Please design the left side wall of a gear hobbing machine's enclosure; 60 a year. It keeps chips in and hands out, and most lines from the cabinet pass through it. Depths run rearward from the table's axis, heights from the floor.

The frame behind it spans 410 to 2,508 mm in height, where the roof sheet lies on top. Flanges of the front and rear walls cover the frame's corners up to -660 and from 950 mm; the rear one starts at a height of 767 mm. M5 threads: at -644 and 934, heights 470, 880, 1,720 and 2,200; at -120 and 400, heights 630 and 2,488.

Outside hang:
- a cable duct, 2,275 to 2,510 high, open toward the wall; M5 at -500, 0, 400 and 800, height 2,260. Bundles up to 34 mm thick pass at 10, 80, 575 and 620;
- a rack of about 72 kg, its centre 275 mm out; M5 at 680 and 860, heights 520 and 1,700.

Oil hoses pass at 490, height 1,020; lubrication lines at 680, height 1,590.

The neighbouring walls already wrap round the corners, so this one can stay a flat sheet that fills the field between them, with 1 mm of gap at each side. Only at the rear, below 767 mm, is there no flange; there the frame's own post closes the corner. The sheet is 1,608 x 2,098 mm of 2 mm DC01, laser cut without a single bend and powder coated against rust.

Twelve clearance holes fix it to the frame. Rack and duct are screwed into eight M5 threads cut in the sheet, which hold by 2.5 turns. For the rack that is enough on paper: each of its four screws carries 72 x 9.81 / 4 = 177 N across. The overhang pulls the upper pair out with 706 x 275 / 1,180 = 165 N together.

Behind the duct there are two windows, 230 x 140 and 160 x 140 mm, each for two cable bundles. They start 23 mm above the duct's floor, and their corners are rounded by 20 mm. The cables climb over their edges from the duct's floor and would chafe through on bare sheet, so both windows get clip-on edge trim for 2 mm sheet, 706 and 566 mm long.

Oil and lubrication lines pass through three 25 mm holes with rubber grommets of 20 mm bore: one for each oil hose, at heights 1,000 and 1,040, and one for the three lubrication lines, which together are 13 mm thick. Two 50 mm holes would be simpler, but they would stay largely open round two 12 mm hoses and three 6 mm tubes and would not keep hands out: an opening of that size needs 850 mm to moving parts (ISO 13857), and the machine's column comes within about 350 mm. For a 25 mm hole 120 mm is enough.

CAD program (OpenSCAD, mm):

```openscad
// Left wall.

$fn = 96;

// outside of the enclosure
X0 = -1530;
Y0 = -690;
Y1 = 980;
ROOF = 2510;
SHEET = 2;  // guards and cabinet
BED_TOP = 600;

SCREW = 5;  // M5 button heads into tapped tube or sheet
CLEARANCE = 5.5;

function inset(pair, by) = [pair[0] + by, pair[1] - by];
function mid(pair) = (pair[0] + pair[1]) / 2;

FRAME_Z = [410, ROOF - SHEET];
TUBE = 60;
TUBE_NARROW = 40;
TOP_RAILS = [FRAME_Z[1] - TUBE_NARROW, FRAME_Z[1]];
LOW_RAILS = [BED_TOP, BED_TOP + TUBE];
FLANGE = 30;
EDGE_SCREW = 46;
SIDE_LINES = inset([Y0, Y1], EDGE_SCREW);
SIDE_Y = inset([Y0, Y1], FLANGE + 1);
WIREWAY_Z = [2275, ROOF - 45];
CABLE_ENTRIES = [[-40, 190], [540, 700]];  // their edges get clip-on trim
CABLE_ENTRY_R = 20;

// places on the wall, as [y, z]
LEFT_WALL_SCREWS = concat(
    [for (y = SIDE_LINES, z = [470, 880, 1720, 2200]) [y, z]],
    [for (y = [-120, 400], z = [mid(LOW_RAILS), mid(TOP_RAILS)]) [y, z]]
);
WIREWAY_SCREWS = [for (y = [-500, 0, 400, 800]) [y, WIREWAY_Z[0] - 15]];
RACK_SCREWS = [for (y = [680, 860], z = [520, 1700]) [y, z]];
OIL_ENTRIES = [[490, 1000], [490, 1040]];  // one for each hose
LUBE_ENTRY = [680, 1590];
PIPE_ENTRY_D = 25;  // for rubber grommets of 20 bore

// A rectangle between two values on each axis, its corners rounded by r.
module block(ys, zs, r = 0) {
    translate([ys[0] + r, zs[0] + r])
        offset(r = r)
            square([ys[1] - ys[0] - 2 * r, zs[1] - zs[0] - 2 * r]);
}

module bores(places, d) {
    for (p = places)
        translate(p)
            circle(d = d);
}

// The outline is drawn in y and z, and the sheet's thickness runs along x.
translate([X0, 0, 0])
    rotate([90, 0, 90])
        linear_extrude(height = SHEET)
            difference() {
                block(SIDE_Y, FRAME_Z);
                for (ys = CABLE_ENTRIES)
                    block(ys, inset(WIREWAY_Z, 25), CABLE_ENTRY_R);
                bores(concat(OIL_ENTRIES, [LUBE_ENTRY]), PIPE_ENTRY_D);
                bores(LEFT_WALL_SCREWS, CLEARANCE);
                bores(concat(RACK_SCREWS, WIREWAY_SCREWS), SCREW);
            }
```
